Five identical pieces per machine, 15,000 a year, keep the telescoping drive of a chest compression machine from turning and coming apart. Each sits in an aluminium wall, in a 5 mm hole with a 6.1 mm counterbore, and stands out into a slot 6.3 mm wide in the hard anodised tube around it. Measured from the counterbore's floor, the hole is 3.7 mm deep at the tightest place, and the room outward ends at 4.0 mm. Two of the five hold back a spring of 612 N between them, so 306 N each; there the slotted wall begins 1.7 mm above the floor. Another slides 98 mm along its slot under 57 N. They are greased, and must come out again from outside for service.

Sliding on a hard anodised slot calls for a softer metal that runs well on it, so the pin is phosphor bronze, turned from bar and parted off.

The head is 6 mm in diameter, which leaves 0.3 mm in the slot. It is 3.6 mm high: 0.4 mm short of the room, and still 1.9 mm deep in the slotted wall at the worst place, of which the end's chamfer leaves 1.6 mm to bear. There 306 N presses with 306 / (6 x 1.6) = 32 MPa, and bends the bored shank at the counterbore's floor with 306 x 2.5 / 11.7 = 65 MPa, which is low for hard bronze.

The shank is 5.03 mm for a press fit, and 3.5 mm long, so it stays inside the shallowest hole. The head's shoulder stops on the counterbore's floor. That sets the height without measuring, and the counterbore's wall backs the head up if the shank gives by 0.05 mm.

A 2.5 mm bore, tapped for a puller's screw, runs through it, since a pressed pin in a blind place gives nothing else to grip. Chamfers of 0.3 mm lead both ends in.

The model, in CadQuery:

```python
"""Guide pin."""

import cadquery as cq

PIN_D, PIN_HEAD, PIN_SHANK_D, PIN_SHANK, PIN_THREAD = 6, 3.6, 5, 3.5, 2.5  # guide pins: pressed in up to their heads, and tapped for a puller
PIN_TIGHT = 0.03


def guide_pin_line():
    """Its shoulder is z = 0."""
    head, shank = PIN_D / 2, (PIN_SHANK_D + PIN_TIGHT) / 2
    return [(shank - 0.3, -PIN_SHANK), (shank, 0.3 - PIN_SHANK), (shank, 0), (head, 0), (head, PIN_HEAD - 0.3), (head - 0.3, PIN_HEAD)]


profile = guide_pin_line() + [(PIN_THREAD / 2, PIN_HEAD), (PIN_THREAD / 2, -PIN_SHANK)]

result = cq.Workplane("XZ").polyline(profile).close().revolve(360, (0, 0, 0), (0, 1, 0))
```
